- Grips the rubber cable of a plug, so that pull and twist don't reach the terminals.
- Cable: 11.2 to 14.4 mm thick. It may slip less than 2 mm at 80 N; design for 96 N.
- Datum: a flat ledge in the plug's neck, heights toward the cable's exit.
- Neck: bore 30.2 mm, 8.5 mm deep. Two opposite ribs, 2.8 mm wide and 5 mm high, reach in to 13.5 mm from the axis.
- Rubber seal on the ledge: collar 23.6 mm across and 2 mm thick, to be pressed to 1.6 mm. Its lip, 18 mm across at the root, rises to 7 mm.
- A nut closes from outside with a cone at 35° to the axis. On the thinnest cable the cone is 19.2 mm across at height 20.5 and can advance 2.5 mm.
- An electrician must be able to release it and fit a new cable.
- Outdoors, −25 to +40 °C; 20,000 a year.

To hold cables that differ by 3.2 mm, the grip must spring open and then be driven shut. I use a ring with eight fingers, injection moulded in PA6, which is tough enough to flex at each change of cable.

- **Fingers:** slits 16.4 mm deep leave them 1.7 mm thick at the root. A 14.4 mm cable pushes the tips out by 2 mm. They are curved in section, which puts their inner edges 1.2 mm from the neutral axis, so they strain there by 3 x 1.2 x 2 / 13.9² = 3.7%. For a brief and rare flexing PA6 bears about 4% dry and 6% moist. That leaves little to spare when dry, so the moulded collets must take up moisture before they are fitted. A 14.4 mm cable also holds the fingers out for years, by 1.6 mm with the teeth sunk in, which is 3 x 1.2 x 1.6 / 13.9² = 3.0%. The limits for brief flexing don't cover that. PA6 creeps and keeps part of the bend, which the nut's cone can push back on a thinner cable; whether the roots stay free of cracks is still to be tested on a 14.4 mm cable, from −25 to +40 °C.
- **Teeth:** two steps, the smaller 10.4 mm across, bite 0.4 mm into the thinnest sheath. Their steep faces look into the plug, so a pull on the cable drags the fingers further into the cone.
- **Tips:** bevelled at 35° to lie flat on the nut's cone.
- **Foot:** 29.2 mm across and 3.6 mm thick, it stands on the ledge. A 1.6 mm recess under it squeezes the seal's collar by 20% and no more.
- **Notches:** two of 3.3 mm fit over the ribs, so tightening the nut doesn't twist the cable.

The part in CadQuery (millimetres):

```python
"""Collet. Eight toothed fingers, which spring over a thick cable; the nut's cone drives them into the sheath."""

from math import radians, tan
import cadquery as cq

draft = 1
gate_room = 0.6  # left free in front of a gate's stub
rib_w = 2.8
neck_d = 36
cone_angle = 35
collet_l = 20.5
collet_bore_r = 9.8
finger_t = 1.6
jaw_r = 9.6
seal_d = 23.6
seal_room = 1.6
cable_d = 11.2
cable_bite = 0.4


def revolved(*profile):
    """A solid of revolution about z, from (radius, z) corners."""
    return cq.Workplane("XZ").polyline(profile).close().revolve(360, (0, 0, 0), (0, 1, 0))


neck_bore = neck_d - 5.6
collet_key_r = neck_bore / 2 - 1.7
bite_r = cable_d / 2 - cable_bite


def collet_bore():
    """The recess for the seal's collar, and two steps of teeth that face the plug."""
    r, tooth = collet_bore_r, collet_l - 3
    return revolved((0, 0), (seal_d / 2 + 0.5, 0), (seal_d / 2 + 0.5, seal_room), (r, seal_room), (r - 0.8, tooth - 2), (bite_r + 0.3, tooth - 1.3),
                    (bite_r + 0.25, tooth), (bite_r, tooth), (bite_r, tooth + 1), (0, tooth + 1))


foot, base, r = neck_bore / 2 - gate_room, seal_room + 2, collet_bore_r + finger_t
collet = revolved((0, 0), (foot, 0), (foot - 0.05, base), (r, base), (jaw_r + 1, collet_l - 1 / tan(radians(cone_angle))), (jaw_r, collet_l),
                  (bite_r + 2, collet_l), (bite_r, collet_l - 2), (0, collet_l - 2))
collet = collet.cut(collet_bore())

slots = (
    cq.Workplane("XY", origin=(0, 0, collet_l))
    .polarArray(8, 0, 360, 8)
    .rect(9, 1.7)
    .extrude(base + 0.5 - collet_l, taper=draft)
)
keyways = (
    cq.Workplane("XY", origin=(0, 0, base))
    .polarArray(collet_key_r + 1.8, 90, 360, 2)
    .rect(4, rib_w + 0.5)
    .extrude(-base, taper=draft)
)

result = collet.cut(slots).cut(keyways)
```
